Cover the end of a rivet gun's steel lever so that hands can press on it with up to 490 N without sliding forward. 50,000 a year. Datum: the nose axis at the frame's underside, x toward the hand, z up.

The lever is a downward-open channel, 18.5 mm wide. Its back rises from z 49 at x 118 to 54.6 at x 178, then falls to 52.9 at its end, x 219. Its lower edges rise from z 37 at x 121 to 48.3 at the end, with 0.4 mm barbs at x 185 and 200. The cover is pushed on from the end and must stay.

It also stores a flat wrench, 8 × 1.5 mm, which enters from the front below the lever. The wrench's line passes through x 107, z 29.7 and rises 9.7° toward the hand. It should hold by friction and pull out by hand.

When shut, a 1.6 mm wire loop, 24.4 mm wide inside, hooks over the cover at x 219.5, its top wire centred at z 57. It must not slip off.

A soft moulding does all of this in one piece, so I use TPE over a smooth core. The lever gets shallower toward its end, which lets the core draw. The bore is 0.3 mm tight on each side, and the lever's barbs bite into it. The side walls are about 2.2 mm thick, and the outside has draft and slightly crowned faces so that it leaves the mould sideways.

Three leaning ribs at the front stop the palm from sliding forward. Each of the first two is 4.3 mm thick, at 7.5 mm pitch. They are about 24.4 mm wide, against 22 to 23 mm for the body.

Below the lever hangs a pocket, 13.5 mm wide. Its slot narrows to 7.4 × 1.2 mm at the far end, so it pinches the wrench.

A shallow groove for the wire loop crosses the upper corners near the end, so that the loop can't slide off while it is taut.

The part in CadQuery (millimetres):

```python
"""Upper grip."""

from math import cos, radians, sin, tan
import cadquery as cq

back_edge_r = 5.5  # outer radius of the lever's channel
handle_w = 18.5
frame_end, lever_end = 221, 219
back_z, back_rise, back_r = 35, 6.8, 150
back_knees, grip_rise, back_fall = (118, 178), 5.3, 2.5  # the lever's run inside its grip
belly = [(64, 22.5), (83, 29.5), (103, 34), (121, 37), (138, 40), (156, 42.5)]
belly_end = (lever_end, belly[-1][1] + (lever_end - belly[-1][0]) * tan(radians(grip_rise)))
grip_squeeze, crown, draft = 0.3, 0.6, 1.5
upper_rows = [(118, 33.8, 53.5, 22.8, 1, 3), (136, 38, 56.5, 22.8, 1, 3.5), (154, 40.8, 58.3, 22.6, 1, 5.5), (172, 41.7, 58.3, 22.4, 1, 6),
              (190, 41.7, 57.4, 22.2, 1, 5.5), (209, 41.5, 56.4, 22.2, 1, 5), (228, 41.2, 55.8, 22.2, 1, 4.5)]
upper_mouth = (122, 35, 8.5)
upper_end, toe_r, end_crown = [(219.5, 38), (225.5, 54), (220, 58.5)], 4, 70
ribs, rib_w, rib_pitch, guard_w, guard_r = 3, 4.3, 7.5, 25, 4
upper_rib = (128, 43, 9)
upper_guard = [(126, 58), (158, 66.5)]
upper_root = [(126, 39, 22.2), (158, 43, 22)]
upper_back = (156.5, 47.5, -25)
pocket_w, pocket_len, pocket_floor = 13.5, 33, 2.1  # width, length, and depth of its underside below the wrench's line
wrench_t = 1.5
shank_w = 8
crank_at = 9
wrench_at = (107, 29.7)
wrench_rise = 9.7
latch_at = (219.5, 19)
latch_wire = 1.6
latch_h, latch_w, knee_h, latch_r = 38, 26, 19.5, 10.5
wrench_dir = (cos(radians(wrench_rise)), 0, sin(radians(wrench_rise)))


def leaning(line, z):
    """The point at height z on a line given as x, z and lean."""
    return (line[0] + (z - line[1]) * tan(radians(line[2])), z)


def behind(line, offset=0.0):
    """The space behind the plane through such a line, toward the handles' ends."""
    plane = cq.Plane(
        origin=(line[0], 0, line[1]),
        xDir=(0, 1, 0),
        normal=(cos(radians(line[2])), 0, -sin(radians(line[2]))),
    )
    return cq.Workplane(plane).workplane(offset=offset).rect(200, 200).extrude(200)


def round_corners(sketch, radius, *points):
    for x, y in points:
        sketch = sketch.reset().vertices(cq.selectors.NearestToPointSelector((x, y, 0))).fillet(radius)
    return sketch.reset()


def lever_back(x, inset=0.0):
    """The point at x on the lever's back, inset from its outside."""
    first, second = back_knees
    runs = ((min(x, first), back_rise), (min(max(x, first), second) - first, grip_rise), (max(x, second) - second, -back_fall))
    return (x, back_z - inset + sum(run * tan(radians(slope)) for run, slope in runs))


def lever_form(inset=0.0):
    """The solid round which the lever's channel lies, inset from its outside."""
    front, end = belly[0][0], lever_end + 12
    back = [lever_back(x, inset) for x in (end, *reversed(back_knees), front)]
    outline = cq.Sketch().polygon([(front, -6), (end, -6), *back, (front, -6)])
    outline = round_corners(outline, back_r - inset, *back[1:3])
    w = handle_w / 2 - inset
    return (
        cq.Workplane("XZ", origin=(0, w, 0))
        .placeSketch(outline)
        .extrude(2 * w)
        .edges()
        .filter(lambda e: e.Center().z > 0 and abs(e.Center().y) > 1 and front + 1 < e.Center().x < end - 1)
        .fillet(back_edge_r - inset)
    )


def sleeve(rows):
    """A smooth body through rows, crowned above and below so that it leaves the mould sideways."""
    sections = []
    for x, bottom, top, width, bottom_r, top_r in rows:
        w = width / 2
        section = (
            cq.Sketch()
            .arc((-w, bottom + crown), (0, bottom), (w, bottom + crown))
            .segment((w, bottom + crown), (w, top - crown))
            .arc((w, top - crown), (0, top), (-w, top - crown))
            .close()
            .assemble()
            .reset()
            .vertices("<Y")
            .fillet(bottom_r)
            .reset()
            .vertices(">Y")
            .fillet(top_r)
            .reset()
        )
        place = cq.Location(cq.Plane.named("YZ", (x, 0, 0)))
        sections.append(section.faces().val().outerWire().moved(place))
    return cq.Workplane(obj=cq.Solid.makeLoft(sections))


def guard(rib, back, root, crest):
    """Three leaning ribs that rise out of the grip's sides and keep the hand from sliding forward."""
    near, far = root[0][1] - 2, crest[1][1] + 1
    w = guard_w / 2
    sections = []
    for (x, low, root_w), (_, high) in zip(root, crest):
        section = (
            cq.Sketch()
            .arc((w, high - crown), (0, high), (-w, high - crown))
            .segment((-w, high - crown), (-root_w / 2, low))
            .segment((-root_w / 2, low), (root_w / 2, low))
            .close()
            .assemble()
            .reset()
            .vertices(">Y")
            .fillet(guard_r)
            .reset()
        )
        sections.append(section.moved(cq.Location((0, 0, x))))
    comb = cq.Workplane("YZ").placeSketch(*sections).loft()

    teeth = cq.Workplane()
    for i in range(ribs):
        front = (rib[0] + i * rib_pitch, *rib[1:])
        rear = (front[0] + rib_w, *rib[1:]) if i < ribs - 1 else back
        tooth = (
            cq.Workplane("XZ")
            .polyline([leaning(front, near), leaning(rear, near), leaning(rear, far), leaning(front, far)])
            .close()
            .extrude(w + 0.5, taper=draft)
            .mirror("XZ", union=True)
        )
        teeth = teeth.add(comb.intersect(tooth))
    return teeth


def handle_room():
    """The room that the lever takes in its grip, a little tight."""
    side = (
        cq.Workplane("XZ", origin=(-grip_squeeze, 0, 0))
        .moveTo(*belly[0])
        .spline(
            belly[1:],
            tangents=[(1, 0.45), (cos(radians(grip_rise)), sin(radians(grip_rise)))],
            includeCurrent=True,
        )
        .lineTo(*belly_end)
        .lineTo(lever_end, 70)
        .lineTo(belly[0][0], 70)
        .close()
        .extrude(handle_w)
        .mirror("XZ", union=True)
    )
    return lever_form(grip_squeeze).intersect(side).intersect(behind(upper_mouth, -1))


def upper_grip_outside():
    body = sleeve(upper_rows)

    beyond = cq.Sketch().polygon(
        [*reversed(upper_end), (frame_end + 20, upper_end[0][1]), (frame_end + 20, upper_end[-1][1]), upper_end[-1]]
    )
    beyond = round_corners(beyond, toe_r, upper_end[1])
    axis_x = upper_end[1][0] - end_crown
    body = body.cut(
        cq.Workplane("XZ")
        .placeSketch(beyond)
        .revolve(360, (axis_x, 0, 0), (axis_x, 1, 0))
        .rotate((axis_x, 0, 0), (axis_x, 0, 1), 180)
    )

    for tooth in guard(upper_rib, upper_back, upper_root, upper_guard).vals():
        body = body.union(cq.Workplane(obj=tooth))

    # wrench pocket
    start = upper_mouth[0] - wrench_at[0]
    pocket = (
        cq.Workplane(cq.Plane(origin=(wrench_at[0], 0, wrench_at[1]), xDir=wrench_dir, normal=(0, -1, 0)))
        .center(start - 5, -pocket_floor)
        .polyline([(0, 0), (pocket_len + 5, 0), (pocket_len + 6.5, 6.5), (0, 6.5)])
        .close()
        .extrude(pocket_w / 2, taper=draft)
        .mirror("XZ", union=True)
    )
    body = body.union(pocket).intersect(behind(upper_mouth))

    # groove for the latch
    return body.cut(latch_bow(latch_wire + 0.2, latch_at[1] + 0.1))


def wrench_room():
    """A slot that narrows toward its far end, where it grips the wrench."""
    start, end = crank_at, upper_mouth[0] - wrench_at[0] + pocket_len + 2
    flare = (end - start) * tan(radians(wrench_rise - grip_rise))
    sections = []
    for x, play, headroom in ((start, grip_squeeze, flare), (end, -grip_squeeze, 0)):
        h = wrench_t - grip_squeeze + headroom
        section = cq.Sketch().push([(0, (h - wrench_t) / 2)]).rect(shank_w + 2 * play, h).reset()
        sections.append(section.moved(cq.Location((0, 0, x))))
    plane = cq.Plane(origin=(wrench_at[0], 0, wrench_at[1]), xDir=(0, 1, 0), normal=wrench_dir)
    return cq.Workplane(plane).placeSketch(*sections).loft()


def latch_bow(wire, z):
    """The part of the wire loop that reaches over the grip; z is the height of the loop's hinge."""
    w = latch_w / 2
    path = (
        cq.Workplane("YZ", origin=(latch_at[0], 0, z))
        .moveTo(-w, knee_h)
        .lineTo(-w, latch_h - latch_r)
        .tangentArcPoint((latch_r, latch_r))
        .lineTo(w - latch_r, latch_h)
        .tangentArcPoint((latch_r, -latch_r))
        .lineTo(w, knee_h)
    )
    return cq.Workplane("XY", origin=(latch_at[0], -w, z + knee_h)).circle(wire / 2).sweep(path)


result = upper_grip_outside().cut(handle_room()).cut(wrench_room())
```
